At each end of a belt axis, a block carries the pulley and closes the beam. Measure from the beam's end face, the centre plane and the pulley axis, 24 mm out. The belt's back runs at 15.35 mm radius, its teeth are 1.9 mm high, the pulley's flanges 31 mm across. Two bearings, 10 by 19 by 5 mm, have their inner faces 11 mm off centre and take up to 800 N of belt pull. The beam, 40 mm wide, reaches from 14.5 down to 23.5 up and offers M3 threads 14.3 out and 16.7 up, and 3 mm dowel holes 16.3 out and 2 up. Its side slots, 10 up, must still take nuts 8 mm wide and 7 long with the block on. A stop anchor, 37.6 mm wide from 14 down and 24.4 wide above that, up to 1.3 down, reaches 5.5 mm into the block, with M3 threads 16.3 out and 17 down. A motor housing may go on either side: a 19 mm spigot and three M3 on a 36 mm circle, one straight outward and one 135 degrees to either side of it. A 3 mm cross pin locks the pulley to its shaft and must be replaceable. Yearly need: 600.

The bearings must line up, so both seats are one 19 mm bore, cut in a single pass through a block milled from 6061-T6 plate. Grooves for circlips hold the bearings from outside. Both sides carry the same bore and three M3 threads, so one block serves either motor side.

The pulley sits in a pocket 22.4 mm wide that opens toward the beam. Its floor is round, with a radius of 17 mm. That leaves 1.65 mm behind the belt, too little for a 1.9 mm tooth to jump, and it guides the belt round when it is threaded.

A 4 mm hole through the nose lines up with the cross pin, which is pressed in and driven out there with the shaft in the block, the belt off and the block off the beam. On the beam, the pin would strike the stop anchor after 8.5 mm, and it needs 15 to leave the shaft. The four corners are cut back to 31 mm from the beam, so the tie screws' heads stay behind the nose. A rebate in the beam-side face takes the stop anchor.

The part in CadQuery (millimetres):

```python
"""End block. Origin on the face that meets the beam; x points outward. It takes the motor on either side."""

import math
import cadquery as cq

BEAM_W = 40
TOP = 23.5
SIDE_SLOT_Z = 10
CHANNEL_ROOF = -1.3
BLOCK_L, BLOCK_BOTTOM, BLOCK_R = 49, -19.5, 7.5
CHIN_L, CHIN_H = 12, 16
PULLEY_X = 24
POCKET_W, POCKET_H, POCKET_R = 22.4, 34, 5  # its round floor leads the belt about the pulley, and is too close for a tooth to jump
PUNCH_D = 4  # hole in the nose, through which the cross pin is pressed in and driven out
NOTCH_X, NOTCH_R, NOTCH_DEPTH = 31, 3, 7.5
UPPER_SCREW, LOWER_SCREW, DOWEL = (14.3, 16.7), (16.3, -17), (16.3, 2)  # y, z
TIE_HOLE_D = 3.2
DOWEL_D = 3
DOWEL_HOLE = 6
DOWEL_DRILLED = 6.5
GATE_L, GATE_H, GATE_DEPTH, GATE_R = 7.5, 8.4, 6.2, 2.2  # window through which slot nuts are added later
MOUNT_R, MOUNT_ANGLES, MOUNT_THREAD = 18, (0, 135, 225), 6
BEARING_D = 19
BEARING_W = 5
CLIP_GROOVE_D = 20
CLIP_GROOVE_W = 1.1
LEAD_IN, EDGE = 0.3, 0.5
PULLEY_W = 16
HUB_L = 3
BEARING_Y = PULLEY_W / 2 + HUB_L
CLIP_Y = BEARING_Y + BEARING_W
BUFFER_L = 7.5
PAD_T = 8
FOOT_L = 5
FOOT_W = 37.6
FOOT_TOP = -14
FOOT_BOTTOM = -24.5
FOOT_X = BUFFER_L - PAD_T  # face of the stop anchor's feet, counted into the beam: below 0, they lie sunk in this block
ANCHOR_BACK = FOOT_X - FOOT_L
CROWN_W = 24.4
REBATE_PLAY, REBATE_R = 0.2, 2.2
REBATES = [(FOOT_W + 2 * REBATE_PLAY, FOOT_TOP + REBATE_R), (CROWN_W + 2 * REBATE_PLAY, CHANNEL_ROOF + REBATE_R)]  # width, top
PITCH = {2.5: 0.45, 3: 0.5, 4: 0.7, 5: 0.8}
TAP_DRILL = {2.5: 2.05, 3: 2.5, 4: 3.3, 5: 4.2}
BOTH = (-1, 1)


def facing(x, y, z, way):
    """A place whose z axis points the given way."""
    return cq.Location(cq.Plane((x, y, z), normal=way))


def across(x):
    """A plane across the beam, on which a sketch's x and y are the part's y and z."""
    return cq.Workplane("YZ", origin=(x, 0, 0))


def rounded_bars(x, points, width, height, r, length):
    """Bars along x with rounded corners, centred on the given (y, z) points."""
    return across(x).pushPoints(points).rect(width, height).extrude(length).edges("|X").fillet(r)


def hole(*steps, point=False):
    """A round hole below z = 0, through (diameter, depth) corners; with a drill's point if it is blind."""
    d, depth = steps[-1]
    tip = depth + (0.3 * d if point else 0)
    corners = [(0, 0), *[(d / 2, -z) for d, z in steps], (0, -tip)]
    return cq.Workplane("XZ").polyline(corners).close().revolve(360, (0, 0), (0, 1)).val()


def drill_depth(d, thread):
    """How deep the core hole goes for a blind thread."""
    return thread + 2.5 * PITCH[d]


def tapped(d, thread):
    core = TAP_DRILL[d]
    return hole((d, 0), (d, thread), (core, thread), (core, drill_depth(d, thread)), point=True)


def dowel_hole(d=DOWEL_D):
    core = d - 0.2
    return hole((d + 2 * LEAD_IN, 0), (d, LEAD_IN), (d, DOWEL_HOLE), (core, DOWEL_HOLE), (core, DOWEL_DRILLED), point=True)


def mount_holes():
    """The three housing screws about the pulley axis: outward, up."""
    return [(MOUNT_R * math.cos(math.radians(a)), MOUNT_R * math.sin(math.radians(a))) for a in MOUNT_ANGLES]


side = BEAM_W / 2
pocket = (
    cq.Workplane("XZ", origin=(0, POCKET_W / 2, 0))
    .slot2D(2 * PULLEY_X + POCKET_H, POCKET_H)
    .extrude(POCKET_W)
    .faces("|Y").edges().fillet(POCKET_R)
)
block = (
    cq.Workplane("XZ", origin=(0, side, 0))
    .polyline([(0, BLOCK_BOTTOM), (BLOCK_L - CHIN_L, BLOCK_BOTTOM), (BLOCK_L, BLOCK_BOTTOM + CHIN_H), (BLOCK_L, TOP), (0, TOP)])
    .close()
    .extrude(BEAM_W)
    .edges("|Y and >X and >Z").fillet(BLOCK_R)
    .faces("|Y").edges("not <X").chamfer(EDGE)
    .cut(pocket)
    .cut(across(PULLEY_X).circle(PUNCH_D / 2).extrude(BLOCK_L - PULLEY_X))
)

# rebate for the stop anchor
for width, top in REBATES:
    block = block.cut(rounded_bars(0, [(0, (top + FOOT_BOTTOM) / 2)], width, top - FOOT_BOTTOM, REBATE_R, -ANCHOR_BACK))

# relieved corners for the heads of the tie screws
upper_slots = (
    across(NOTCH_X)
    .pushPoints([(s * UPPER_SCREW[0], UPPER_SCREW[1] + 2 * NOTCH_R) for s in BOTH])
    .slot2D(6 * NOTCH_R, 2 * NOTCH_R, 90)
    .extrude(BLOCK_L)
)
upper_corners = (
    across(NOTCH_X)
    .pushPoints([(s * (UPPER_SCREW[0] + NOTCH_DEPTH), TOP) for s in BOTH])
    .rect(2 * NOTCH_DEPTH, 2 * NOTCH_DEPTH)
    .extrude(BLOCK_L)
)
lower_corners = rounded_bars(
    NOTCH_X, [(s * (LOWER_SCREW[0] + NOTCH_R), LOWER_SCREW[1] - NOTCH_R) for s in BOTH], 4 * NOTCH_R, 4 * NOTCH_R, NOTCH_R, BLOCK_L
)
block = block.cut(upper_slots).cut(upper_corners).cut(lower_corners)

# gates to the side slots
block = block.cut(rounded_bars(0, [(s * side, SIDE_SLOT_Z) for s in BOTH], 2 * GATE_DEPTH, GATE_H, GATE_R, GATE_L))

groove = side - CLIP_Y
bearing_seat = hole(
    (BEARING_D + 2 * EDGE, 0), (BEARING_D, EDGE), (BEARING_D, groove - CLIP_GROOVE_W), (CLIP_GROOVE_D, groove - CLIP_GROOVE_W),
    (CLIP_GROOVE_D, groove), (BEARING_D, groove), (BEARING_D, side)
)
for s in BOTH:
    block = block.cut(bearing_seat.moved(facing(PULLEY_X, s * side, 0, (0, s, 0))))
    for u, v in mount_holes():
        block = block.cut(tapped(3, MOUNT_THREAD).moved(facing(PULLEY_X + u, s * side, v, (0, s, 0))))
    tie_holes = across(0).pushPoints([(s * y, z) for y, z in (UPPER_SCREW, LOWER_SCREW)]).circle(TIE_HOLE_D / 2).extrude(NOTCH_X)
    block = block.cut(tie_holes)
    block = block.cut(dowel_hole().moved(facing(0, s * DOWEL[0], DOWEL[1], (-1, 0, 0))))

result = block
```
